Job: close the underside of a hollow folding arm, keep five 0.8 mm wires inside it, and help the arm bear on its hinge post.

Measure from the hinge axis at the arm's underside, X toward the motor. The opening lies 1.1 mm inside the arm's outline: a beam 9.8 mm wide, whose rear side stands only 3.7 mm off the axis up to X 17 and widens until X 29, with radii of 5.5 mm round the hinge and 10.15 mm round (77, −2.7). A bulkhead ends it at X 79.3. The post is 5.8 mm across with a 0.5 mm fillet at its foot, which lies 0.2 mm below the arm's underside, because the arm turns on a washer of that thickness. In a hard landing it may press on this part with about 110 N sideways.

The arm offers two bosses for 1.4 mm screws at (12.5, 0) and (60, 0), ending 2.5 mm above the underside. Screw heads are 2.7 mm across and 1.2 mm high. Nothing may stand below the underside. Yearly need 60,000.

A flat ABS plate, 1.2 mm thick, is enough here and moulds in a simple two-part tool. It follows the opening with 0.1 mm of play and stops at X 79, just short of the bulkhead.

The hinge end has a 5.9 mm bore that runs on the post. Its lower edge is chamfered by 0.25 mm to clear the post's fillet. That leaves 0.95 mm of bearing height, so 110 N gives 110 / (5.8 × 0.95) = 20 MPa, about half of what ABS bears. The ring round the bore is the weaker place. It is 1.35 mm wide, and when the post pulls it away from the motor its two sides carry 110 / (2 × 1.35 × 1.2) = 34 MPa, about four fifths of what ABS bears. It holds, but with little to spare.

At each screw the plate rises into a small cup, 2.5 mm high, that meets the arm's boss. The cup's recess is 1.4 mm deep and 3 mm wide, so the head sits wholly above the underside. The walls stay between 0.9 and 1.2 mm, which avoids sink marks.

CAD program (build123d, mm):

```python
"""Front left cover."""

import functools
import math
from typing import NamedTuple
from build123d import *

WALL = 1.2  # shells
THIN = 1.1  # arms, ribs and small mouldings
DRAFT = 0.7  # ribs, bosses and hidden walls
SMALL_CLEAR = 1.6


class Arm(NamedTuple):
    """A left arm: its pivot, underside, open heading and fold, and its sizes along (X) and across (Y) it."""
    x: float
    y: float
    z: float
    heading: float
    fold: float
    reach: float
    jog: float  # the beam's middle beside the pivot
    high: float
    knuckle: float  # height of the root
    ramp: float  # run of the step down to the root
    cant: float  # the motor leans outboard by this angle, which lifts the front blades over the head


FRONT = Arm(27, -32.1, 36.2, -26.7, 113.5, 77, 0, 13.4, 11.4, 2.4, 3)
ARM_W = 9.8
ARM_NECK = (3.7, 17, 29)  # the front beam narrows to this half width between two X
POD_R = 10.15
POD_OFFSET = -2.7
KNUCKLE_R = 5.5
COVER_SCREWS, COVER_WELL = (12.5, 60), 2.5
LEG_AT = (4.6, -0.6)
LEG_TOP = (4.8, 10.4)
LEG_BACK = LEG_AT[0] - LEG_TOP[0] / 2
POST_D = 5.8
POST_PLAY = 0.05


def tan(degrees):
    return math.tan(math.radians(degrees))


def post(d, z0, z1, draft=DRAFT):
    """A boss or a cored hole, d across at z1 and wider toward its root at z0."""
    root, foot = d / 2 + abs(z1 - z0) * tan(draft), Plane((0, 0, z0), z_dir=(0, 0, z1 - z0))
    return Solid.make_cone(root, d / 2, abs(z1 - z0), foot) if draft else Solid.make_cylinder(d / 2, abs(z1 - z0), foot)


def turned(*profile):
    """A solid of revolution about z on corners (r, z)."""
    return Solid.revolve(Face(Wire.make_polygon([(r, 0, z) for r, z in profile])), 360, Axis.Z)


def pod_at(arm):
    return (arm.reach, arm.jog + POD_OFFSET)


@functools.cache
def arm_plan(arm, inset=0):
    half, (neck, x0, x1) = ARM_W / 2 - inset, ARM_NECK
    if arm is FRONT:
        beam = [(0, -half), (arm.reach, -half), (arm.reach, half), (x1, half), (x0, neck - inset), (0, neck - inset)]
    else:
        beam = [(0, inset - 4.6), (5.5 + inset / 3, arm.jog - half), (arm.reach, arm.jog - half), (arm.reach, arm.jog + half), (0, arm.jog + half)]
    with BuildSketch() as plan:
        Polygon(*beam, align=None)
        Circle(KNUCKLE_R - inset)
        with Locations(pod_at(arm)):
            Circle(POD_R - inset)
        corners = lambda lo, hi: [v for v in plan.vertices() if lo < v.X < hi]
        fillet(corners(60, arm.reach - 2), 6 + inset)
        fillet(corners(10, 35), 12) if arm is FRONT else fillet([v for v in corners(5, 7) if v.Y < -5], 3.5 - inset)
        fillet([v for v in corners(-1, 5.6) if abs(math.hypot(v.X, v.Y) - KNUCKLE_R + inset) < 1e-3], 3 + inset)
    return plan.sketch


def cover_end(arm):
    return arm.reach + (LEG_BACK - 0.2 if arm is FRONT else POD_R - THIN - 0.1)


def cover_wells(arm):
    return [Pos(x, arm.jog) * post(3, -1, COVER_WELL - WALL + 0.1) for x in COVER_SCREWS]


def cover_bore():
    """Runs on the post; the chamfer clears the post's fillet."""
    bore = POST_D / 2 + POST_PLAY
    return turned((0, 0), (bore + 0.25, 0), (bore, 0.25), (bore, WALL), (0, WALL))


@functools.cache
def arm_cover(arm):
    """The plate under an arm."""
    with BuildPart() as cover:
        extrude(arm_plan(arm, THIN + 0.1), WALL)
        if arm is FRONT:  # ends at the leg's bulkhead
            split(bisect_by=Plane.YZ.offset(cover_end(arm)), keep=Keep.BOTTOM)
        with Locations(*[(x, arm.jog) for x in COVER_SCREWS]):
            add(post(4.9, WALL - 0.1, COVER_WELL))
            add(post(SMALL_CLEAR, 0, COVER_WELL + 1, 0), mode=Mode.SUBTRACT)
        add(cover_wells(arm), mode=Mode.SUBTRACT)
        add(cover_bore(), mode=Mode.SUBTRACT)
    return cover.part


result = arm_cover(FRONT)
```
